Design the side panel of a 744 kg underwater vehicle; it ties frame, floats and skid together. Datum: x aft from midships, z up from the ground.

Two feet, 180 long, tops at z 65, sit at x −490 and 388, each with two M10 screws 64 apart.

M10 screws pass through at: cross bars (±315, 1111.4), (±384, 610); stern bar (560, 1227); upper float z 1246, x −325, −150, 185, 347; lower float z 450, x ±126, ±380; skid z 140, x −490, −283, −113, 57, 227, 397. M8: posts (±340, 930), (±363.4, 760).

Rail clamps bring M8 pairs, 52 apart vertically, centred at (−360, 1310), (−360, 1166), (−518, 1166), (−542, 108), (−434, 108).

Thruster nozzles of 180 behind (±224, 720) need open water. Stay below z 1351. On uneven deck a foot may carry 3.7 kN. Sea water, knocks. Twelve a year.

The panel is big, gets knocked and hangs in water, so its weight there matters most. HDPE is about neutral, doesn't corrode and needs no paint. Twelve a year are routed from 25 mm sheet.

That thickness leaves 7.5 mm either side of the M10 threads for the feet, which go 28 deep into the lower edge. A foot's 3.7 kN on roughly 165 × 17 mm of flat edge is only 1.3 MPa.

A window 495 high and 556 to 700 wide leaves both nozzles clear. Two cut-outs open the skid's side, and fifteen round holes of 72 to 140 save weight in air. Between the feet the lower edge rises to z 95, so that the panel stands on its feet alone.

Frame, float and skid screws get clearance holes; the rail clamps' M8 screws thread into the sheet itself. The outline, window and cut-outs are rounded by 4 mm on both faces, which spares hands and tether.

The model, in build123d:

```python
"""Side plate, drawn lying flat: x runs aft from midships, the model's y is the height z above the ground, and its z runs through the thickness."""

from build123d import *

PITCH = {3: 0.5, 4: 0.7, 5: 0.8, 6: 1, 8: 1.25, 10: 1.5, 12: 1.75, 16: 2, 11.11: 1.27, 15.88: 1.411, 25.4: 1.814}
CLEAR = {3: 3.4, 4: 4.5, 5: 5.5, 6: 6.6, 8: 9, 10: 11, 12: 13.5, 16: 17.5}
SIDES = (-1, 1)
PLATE_T = 25
PLATE_ROUND = 4
TOP = 1350
PLATE_OUTLINE = [(-485, TOP, 30), (-592, 1218, 25), (-535, 1082, 30), (-352, 1082, 20), (-428, 580, 55), (-603, 560, 45), (-548, 250, 300), (-578, 65, 8), (-395, 65, 10),
                 (-362, 95, 20), (238, 95, 20), (272, 65, 10), (503, 65, 15), (722, 395, 90), (650, 555, 120), (408, 680, 90), (362, 1068, 35), (700, 1068, 70),
                 (700, 1185, 70), (395, TOP, 60)]
WINDOW = [(-278, 1100, 15), (-350, 605, 20), (350, 605, 20), (278, 1100, 15)]
SKID_CUTOUTS = [[(-440, 195, 12), (-30, 195, 35), (25, 240, 35), (-45, 358, 50), (-165, 352, 60), (-425, 228, 15)],
                [(20, 366, 10), (85, 208, 35), (420, 208, 50), (470, 285, 35), (420, 345, 45), (245, 372, 200)]]
PLATE_HOLES = ([(-240 + 170 * k, 1280, 104) for k in range(4)] + [(-435, 1236, 134), (447, 1229, 102), (-296, 1183, 72), (320, 1180, 72), (615, 1140, 100)]
               + [(-238 + 226 * k, 520, 116) for k in range(4)] + [(-478, 473, 140), (628, 447, 110)])
FOOT_X = (-490, 388)
FOOT_H = 65
FOOT_SCREWS = 64
BAR = 38.1
DECK_T = 9.53
FLOAT_Z, LOWER_DECK_TOP = 1140, 591
UPPER_DECK_Z = FLOAT_Z - DECK_T
UPPER_BAR, LOWER_BAR, STERN_BAR = (315, UPPER_DECK_Z - BAR / 2), (384, LOWER_DECK_TOP + BAR / 2), (560, 1227)
POST_SCREWS_Z = (930, 760)
TOP_INSERTS_X, TOP_INSERTS_Z = (-325, -150, 185, 347), 1246
LOW_INSERTS_X, LOW_INSERTS_Z = (-380, -126, 126, 380), 450
RAIL_Z = 1310
STAY_Z = 1166
ROD_Z = 108
CLAMPS = [(-360, RAIL_Z), (-360, STAY_Z), (-518, STAY_Z), (-542, ROD_Z), (-434, ROD_Z)]
CLAMP_SCREWS = 52
SKID_Z = 140
SKID_SCREWS_X = (-490, -283, -113, 57, 227, 397)
DOWN = (Align.CENTER, Align.CENTER, Align.MAX)
Y = Vector(0, 1, 0)
Z = Vector(0, 0, 1)


def frame(origin, z=Z, x=None):
    return Location(Plane(origin=origin, z_dir=z, x_dir=x))


def outline(corners, plane=Plane.XY):
    """A flat shape from (x, y, corner radius)."""
    with BuildSketch(plane) as shape:
        with BuildLine():
            Polyline(*[c[:2] for c in corners], close=True)
        make_face()
        for x, y, radius in corners:
            if radius:
                fillet(shape.vertices().sort_by_distance((x, y, 0))[0], radius)
    return shape.sketch


def holes(places, d, depth):
    """Holes along each place's -z."""
    with Locations(*places):
        Cylinder(d / 2, depth, align=DOWN, mode=Mode.SUBTRACT)


def tapped(places, size, depth):
    """Blind threads, with the tap drill running on past them."""
    holes(places, size, depth)
    holes(places, round(size - PITCH[size], 1), depth + 2.5 * PITCH[size])


def post_x(z):
    return UPPER_BAR[0] + (LOWER_BAR[0] - UPPER_BAR[0]) * (UPPER_BAR[1] - z) / (UPPER_BAR[1] - LOWER_BAR[1])


BAR_ENDS = [(side * x, z) for x, z in (UPPER_BAR, LOWER_BAR) for side in SIDES]
POST_SCREWS = [(side * post_x(z), z) for z in POST_SCREWS_Z for side in SIDES]
SIDE_INSERTS = [(x, TOP_INSERTS_Z) for x in TOP_INSERTS_X] + [(x, LOW_INSERTS_Z) for x in LOW_INSERTS_X]
CLAMP_HOLES = [(x, z + side * CLAMP_SCREWS / 2) for x, z in CLAMPS for side in SIDES]

with BuildPart() as plate:
    extrude(outline(PLATE_OUTLINE), PLATE_T, dir=Z)
    for opening in (WINDOW, *SKID_CUTOUTS):
        extrude(outline(opening), PLATE_T, dir=Z, mode=Mode.SUBTRACT)
    fillet(plate.faces().filter_by(Plane.XY).edges(), PLATE_ROUND)
    for x, z, d in PLATE_HOLES:
        holes([Pos(x, z, PLATE_T)], d, PLATE_T)
    holes([Pos(x, z, PLATE_T) for x, z in BAR_ENDS + SIDE_INSERTS + [STERN_BAR] + [(x, SKID_Z) for x in SKID_SCREWS_X]], CLEAR[10], PLATE_T)
    holes([Pos(x, z, PLATE_T) for x, z in POST_SCREWS], CLEAR[8], PLATE_T)
    holes([Pos(x, z, PLATE_T) for x, z in CLAMP_HOLES], 8, PLATE_T)
    tapped([frame((x + side * FOOT_SCREWS / 2, FOOT_H, PLATE_T / 2), -Y) for x in FOOT_X for side in SIDES], 10, 28)

result = plate.part
```
